- Job: close the greased gear room of a robot joint toward its motor, and hold the motor rotor's main bearing.
- Datum: end face of the housing tube, z = 0, gears forward. Tube bore 96.5 mm, outside 108 mm. Six flutes open the end face out to 102 mm; between them are ribs with M2.5 threads on a 102 mm circle.
- Bearing: sealed 6804, 32 mm outside, 7 mm wide, from z = -3.4 to 3.6. It must be held both ways and centre a 0.5 mm air gap, where the magnets pull about 950 N for each mm off centre.
- Ahead, a carrier plate turns: rear face at z = 1, bore 38 mm, outside 73 mm. At its front face, z = 6, the planets' washers turn with it and reach in to a 33 mm circle.
- Behind, the rotor turns: face at z = -3, recessed to z = -5 inside 39 mm.
- No grease may pass. 600 a year.

There are only 4 mm between carrier and rotor, so the cover is a 2 mm plate with a hub in the middle. The plate clears the carrier plate by 1 mm and the rotor by 1 mm.

The bearing needs more length than that. Its hub reaches forward through the carrier's bore: at 36.5 mm outside it has 0.75 mm of room all round and a wall of 2.2 mm. Its ends clear the planets' washers and the floor of the rotor's recess by 0.6 mm each. A lip behind the bearing and a snap ring ahead of it hold it both ways. The seat is 32.02 mm, for a thin bond.

Spigot, sealing face and bearing seat are turned from 6061 in one chucking, because together they centre the rotor. The spigot, 96.47 mm, locates on the tube's ribs. Sealant goes on the unbroken land outside the flutes, and on the ribs all round each screw hole, or grease would creep out past the screw heads. The screws are countersunk, since a raised head would take up the 1 mm to the rotor.

The model, in build123d:

```python
"""Gear cover. Here z = 0 is the joint's mounting face; the brief's datum, the tube's end face, is at z = -34. Gears are forward, toward +z, in both."""

import math
from build123d import *

EDGE = 0.3  # broken edge
LEAD = 0.5  # lead-in
PILOT = 0.03
FINE_BOND = 0.02
CLEAR = {2: 2.2, 2.5: 2.7, 3: 3.4, 4: 4.3}
POINT = 140  # drill point
TUBE_BORE = 96.5
TUBE_Z = -34
HUB_BEARING = (20, 32, 7)
HUB_Z = -37.4
COVER_SNAP = (28.1, 32.9, 0.65)
SNAP_PLAY = 0.1
SNAP_Z = HUB_Z + HUB_BEARING[2]
COVER_D, COVER_T, COVER_SPIGOT_BORE, COVER_SPIGOT_Z = 109, 2, 92, -31.5
COVER_HUB_D, COVER_FRONT_Z, COVER_LIP_BORE, COVER_BACK_Z = 36.5, -28.6, 29.5, -38.4
COVER_PCD = 102
COVER_SCREWS = 6
COVER_START = 15
COVER_SINK = 5.8


def front(z):
    return Location((0, 0, z))


def chamfered(corners):
    """The points of a half section. A corner is (diameter, z) or (diameter, z, chamfer)."""
    points = []
    for before, corner, after in zip(corners[-1:] + corners, corners, corners[1:] + corners[:1]):
        here = Vector(corner[0] / 2, corner[1])
        ways = [(Vector(c[0] / 2, c[1]) - here).normalized() * corner[2] for c in (before, after)] if len(corner) > 2 else [Vector()]
        points += [((here + way).X, (here + way).Y) for way in ways]
    return points


def half_section(corners):
    with BuildSketch(Plane.XZ) as sketch:
        with BuildLine():
            Polyline(*chamfered(corners), close=True)
        make_face()
    return sketch.sketch


def cutter(corners):
    with BuildPart() as tool:
        revolve(half_section(corners), Axis.Z)
    return tool.part


def point_length(d):
    return d / 2 / math.tan(math.radians(POINT / 2))


def plain_hole(d, depth, sink=None, blind=False):
    """A hole down from z = 0, its mouth sunk at 90 degrees."""
    sink = sink or d + 2 * EDGE
    return cutter([(0, 0), (sink, 0), (d, (d - sink) / 2), (d, -depth), (0, -depth - blind * point_length(d))])


def snap_groove(ring):
    bore, outside, thick = ring
    return cutter([(bore, SNAP_Z), (outside, SNAP_Z), (outside, SNAP_Z + thick + SNAP_PLAY), (bore, SNAP_Z + thick + SNAP_PLAY)])


COVER_Z, COVER_SEAT_D = TUBE_Z - COVER_T, HUB_BEARING[1] + FINE_BOND
GEAR_COVER = [
    (COVER_SEAT_D, COVER_FRONT_Z, EDGE), (COVER_HUB_D, COVER_FRONT_Z, EDGE), (COVER_HUB_D, TUBE_Z), (COVER_SPIGOT_BORE, TUBE_Z), (COVER_SPIGOT_BORE, COVER_SPIGOT_Z),
    (TUBE_BORE - PILOT, COVER_SPIGOT_Z, LEAD), (TUBE_BORE - PILOT, TUBE_Z), (COVER_D, TUBE_Z), (COVER_D, COVER_Z, EDGE), (COVER_HUB_D, COVER_Z),
    (COVER_HUB_D, COVER_BACK_Z, EDGE), (COVER_LIP_BORE, COVER_BACK_Z), (COVER_LIP_BORE, HUB_Z), (COVER_SEAT_D, HUB_Z)]

with BuildPart() as part:
    revolve(half_section(GEAR_COVER), Axis.Z)
    add(snap_groove(COVER_SNAP), mode=Mode.SUBTRACT)
    with Locations(front(COVER_Z)), PolarLocations(COVER_PCD / 2, COVER_SCREWS, COVER_START):
        add(plain_hole(CLEAR[2.5], COVER_T, COVER_SINK), rotation=(180, 0, 0), mode=Mode.SUBTRACT)

result = part.part
```
